On a desk model of an excavator, a cover closes the space behind the pedestal that carries the turning house. It should read as a rounded machinery housing.

Heights are from the desk; other positions are from the pedestal's upright axis, with aft positive.

- The pedestal is a drum of 24 mm radius, from 9 to 30.4 mm high.
- A flat plate above has its underside at 29.3 mm. It runs from 17 to 39 mm aft and 7 mm to each side. The cover hangs from it.
- The house turns above: stay below 31 mm.
- Axle heads stand 26 mm to each side of the centre line.
- A cross beam ends 18.5 mm aft.
- Keep at least 8 mm above the desk.
- It carries only its own weight and light handling, indoors.
- 25 a year.

The only support is the plate overhead, so the cover has a flat top at 29.3 mm that is glued there. The two overlap by 13 × 14 mm, ample for a piece that carries only itself.

It is printed in resin and painted blue. At 25 a year no mould is justified, and printing gives the bulged shape directly. The body is widest, 42 mm, between 15 and 23.3 mm up. That leaves 5 mm to the axle heads on each side. It then draws in to 28 mm at the top, with 8 mm rear corners.

The underside is open, so the print supports stand inside where they do not show. Measured level, the side walls are 2 mm and the rear wall 3 mm; the roof is 1.7 mm. Where the body draws in, the walls are thinner square to their surface: just under 0.8 mm is left along the sides and rear of the roof's edge. Resin prints that, and it is enough for a piece that carries only itself, but it is the thinnest place after the front's feather edge.

The front is cut to the pedestal's 24 mm radius so that it closes against the drum. The front wall runs out to a feather edge there. It carries no load, but needs care in handling.

The part in CadQuery (millimetres):

```python
"""Rear cover. X points aft from 3 mm ahead of the pedestal's axis, which is at SLEW_X; Z is the height above the desk."""

import cadquery as cq

SLEW_X, PEDESTAL_R, BELLY_Z, STRAP_Z, SLEW_Z = 3, 24, 9, 29.3, 30.4


def outline(z, front, back, half):
    """A wire at height z, with corner radii of 3 in front and 8 at the back."""
    return (
        cq.Workplane("XY", origin=(0, 0, z))
        .moveTo(front + 3, -half)
        .lineTo(back - 8, -half)
        .tangentArcPoint((back, 8 - half), relative=False)
        .lineTo(back, half - 8)
        .tangentArcPoint((back - 8, half), relative=False)
        .lineTo(front + 3, half)
        .tangentArcPoint((front, half - 3), relative=False)
        .lineTo(front, 3 - half)
        .tangentArcPoint((front + 3, -half), relative=False)
        .close()
        .val()
    )


def shape(levels, wall):
    wires = [
        outline(z, front + wall, back - 1.5 * wall, half - wall)
        for z, front, back, half in levels
    ]
    return cq.Workplane(obj=cq.Solid.makeLoft(wires, True))


rows = ((11, 24.5, 59, 19), (15, 23.5, 62, 21), (20.5, 23.5, 62, 21), (23.3, 23.5, 60.5, 21), (25.3, 24, 57.5, 20.5), (27.6, 26.5, 51.5, 18),
        (STRAP_Z, 29, 45, 14))  # height, front, back, half width

pedestal = (
    cq.Workplane("XY", origin=(SLEW_X, 0, BELLY_Z))
    .circle(PEDESTAL_R)
    .extrude(SLEW_Z - BELLY_Z)
)

result = shape(rows, 0).cut(shape(rows[:-1], 2)).cut(pedestal)
```
